Six of these hold a winch's gear to its drum flange and pass on the whole drum torque.

- Stack: two hardened gear plies of 3 mm, then a 2.5 mm flange. All have 5.2 mm holes, on 51.5 mm radius.
- Gear side: the frame's wall is 3.5 mm from the gear, and the drum can float 0.5 mm toward it.
- Flange side: the hole lies in a recess 3.5 mm deep, flat for 4.5 mm round the hole's centre. Rope runs across the top of the recess.
- Worst load: about 1 kN sideways on each, reversing when the crank is reversed. The gear must not work loose.
- Outdoors.
- 300,000 a year.

A load that reverses would hammer any play in the holes, so the shank has to fill them. A soft rivet does that as it is set; a bolt would not. C10C, cold headed in one blow and zinc plated, is soft enough to swell from a 5.0 mm blank to the full 5.2 mm. At 1 kN the shank sees only 47 MPa.

The head goes on the gear side, where it bears on hard steel. It is 7.5 mm across and 1.5 mm high with a chamfered edge, so at least 1.5 mm stays free before the wall.

The tail is formed in the recess, 8 mm across and 2.5 mm high. It stays on the flat and ends 1 mm below the rope. Filling the holes and forming this tail takes about 7 mm of blank standing out of the 8.5 mm stack, 1.4 diameters.

The model, in OpenSCAD:

```openscad
// Gear rivet. As set, with its shank swollen to fill the holes.

$fn = 96;

ply_t = 3;
rivet_hole = 5.2;
rivet_head_d = 7.5;
rivet_head_h = 1.5;
rivet_tail_d = 8;  // upset in the flange's bead, below the rope
rivet_tail_h = 2.5;
flange_t = 2.5;

grip = flange_t + 2 * ply_t;
chamfer = rivet_head_h / 2;

module rivet() {
    rotate_extrude()
        polygon([
            // head
            [0, -rivet_head_h],
            [rivet_head_d / 2 - chamfer, -rivet_head_h],
            [rivet_head_d / 2, -rivet_head_h + chamfer],
            [rivet_head_d / 2, 0],
            // shank
            [rivet_hole / 2, 0],
            [rivet_hole / 2, grip],
            // tail
            [rivet_tail_d / 2, grip],
            [rivet_tail_d / 2, grip + rivet_tail_h],
            [0, grip + rivet_tail_h]
        ]);
}

rivet();
```
